Inside a robot's column, one upright carries the lift, its motor and the electronics. Heights are from its foot; x is from its centre line.

- Foot: two M6 bolts from below, x = ±14 mm. A brace behind takes two M5 screws from the front at x = 12, heights 37.5 and 59.5.
- Front: a 300 mm rail at x = -5, eight M3 screws at 40 mm pitch from 136.5. Two 6 mm dowels, glued in at x = -16, heights 131.1 and 421.9, stop the carriage. A sensor takes an M3 screw at x = 18.5, height 355.5; its lead must get to the back.
- Top at 468.5: a motor bracket, two M5 screws, x = ±14.
- Back: a circuit board, M3 at x = ±14, heights 316.5 and 412.5.
- Left edge: a bracket, M5 at 168.5 and 180.5.
- Right edge: a cable clip, M4 at 269.5, 2 mm behind the middle of the thickness.
- Worst load: 25 N upward, 515 mm in front.

It stays dry. 150 a year, at low cost.

Every neighbour bolts to a flat face or an end, so a plain bar does the job. It is 45 x 15 mm aluminium 6061-T6, sawn, milled square at both ends to 468.5 mm, then drilled and tapped in a jig. Square ends matter, because the foot sets the rail upright and the top sets the motor.

The load bends it with 25 x 515 = 12.9 N m. The weakest level above the brace is a dowel hole, where 39 mm of width is left: 12,900 / (39 x 15² / 6) = 8.8 MPa. Strength is ample; the thickness serves stiffness and the threads. An M6 thread in the end keeps 4.5 mm of metal on each side.

The M6 threads run 17 mm deep, almost three diameters, since with the brace they hold the column down. The dowel holes are reamed right through, so 24 mm dowels stand 9 mm out in front. A 5.5 mm hole lets a sensor's lead pass to the back.

The model, in CadQuery:

```python
"""Spine. Z is measured from the bench, 10.5 below the spine's foot."""

import cadquery as cq

BOTH = (1, -1)
PITCH = {2.5: 0.45, 3: 0.5, 4: 0.7, 5: 0.8, 6: 1, 8: 1.25}
CLEAR = {2.5: 2.9, 3: 3.4, 4: 4.5, 5: 5.5, 6: 6.6, 8: 9}
PLATE_T = 10
MAT_T = 1.5
MAT_RECESS = 1
SOLE = MAT_T - MAT_RECESS
DECK = SOLE + PLATE_T
SPINE_W, SPINE_FRONT, SPINE_BACK, SPINE_TOP = 45, 38, 53, 479
SPINE_Y = (SPINE_FRONT + SPINE_BACK) / 2
SPINE_BOLTS = [(s * 14, SPINE_Y) for s in BOTH]

# Points on the front are (z, x), on the back (x, z)
BRACE_X = 12
BRACE_SCREWS = [(z, BRACE_X) for z in (48, 70)]
ARM_Z, LIFT = 175, (-1, 225)
RAIL_X = -5
CARRIAGE_L = 58.8
RAIL_Z = ARM_Z + sum(LIFT) / 2
RAIL_SCREWS = [(RAIL_Z + 40 * (k - 3.5), RAIL_X) for k in range(8)]
STOP_D, STOP_L = 6, 24
STOPS = [(-16, ARM_Z + end - s * (CARRIAGE_L + STOP_D) / 2) for end, s in zip(LIFT, BOTH)]
SENSOR_AT, SENSOR_HOLE = (366, 18.5), (245, 16)  # the lift homes upward, away from the labware
BOARD_Z = 375
BOARD_HOLES = [(a * 14, BOARD_Z + b * 48) for a in BOTH for b in BOTH]

# Points on the left side are (y, z), on the right (z, y)
CLIP_SCREW = (280, SPINE_Y + 2)
RACK_PIN_Z = 206
RACK_DROP = 21
STAY_Z = RACK_PIN_Z - RACK_DROP
STAY_SCREWS = [(SPINE_Y, STAY_Z + s * 6) for s in BOTH]

# The faces of the spine, each with its normal into the material
bottom = cq.Workplane("XY", origin=(0, 0, DECK))
top = cq.Workplane("YX", origin=(0, 0, SPINE_TOP))
front = cq.Workplane("ZX", origin=(0, SPINE_FRONT, 0))
back = cq.Workplane("XZ", origin=(0, SPINE_BACK, 0))
left = cq.Workplane("YZ", origin=(-SPINE_W / 2, 0, 0))
right = cq.Workplane("ZY", origin=(SPINE_W / 2, 0, 0))


def holes(face, points, d, depth):
    return face.pushPoints(points).circle(d / 2).extrude(depth)


def tapped(face, points, m, depth):
    """Blind threads, with the tap drill's overrun."""
    drill = holes(face, points, m - PITCH[m], depth + 3 * PITCH[m])
    return holes(face, points, m, depth).union(drill)


spine = (
    bottom.center(0, SPINE_Y)
    .rect(SPINE_W, SPINE_BACK - SPINE_FRONT)
    .extrude(SPINE_TOP - DECK)
    .cut(tapped(bottom, SPINE_BOLTS, 6, 17))
    .cut(tapped(top, [(y, x) for x, y in SPINE_BOLTS], 5, 11))
    .cut(tapped(front, [*RAIL_SCREWS, SENSOR_AT], 3, 8))
    .cut(holes(back, STOPS, STOP_D + 0.05, STOP_L))
    .cut(tapped(back, BOARD_HOLES, 3, 7))
    .cut(tapped(left, STAY_SCREWS, 5, 11.5))
    .cut(tapped(right, [CLIP_SCREW], 4, 8))
    .cut(holes(front, [*BRACE_SCREWS, SENSOR_HOLE], CLEAR[5], SPINE_BACK - SPINE_FRONT))
)

result = spine
```
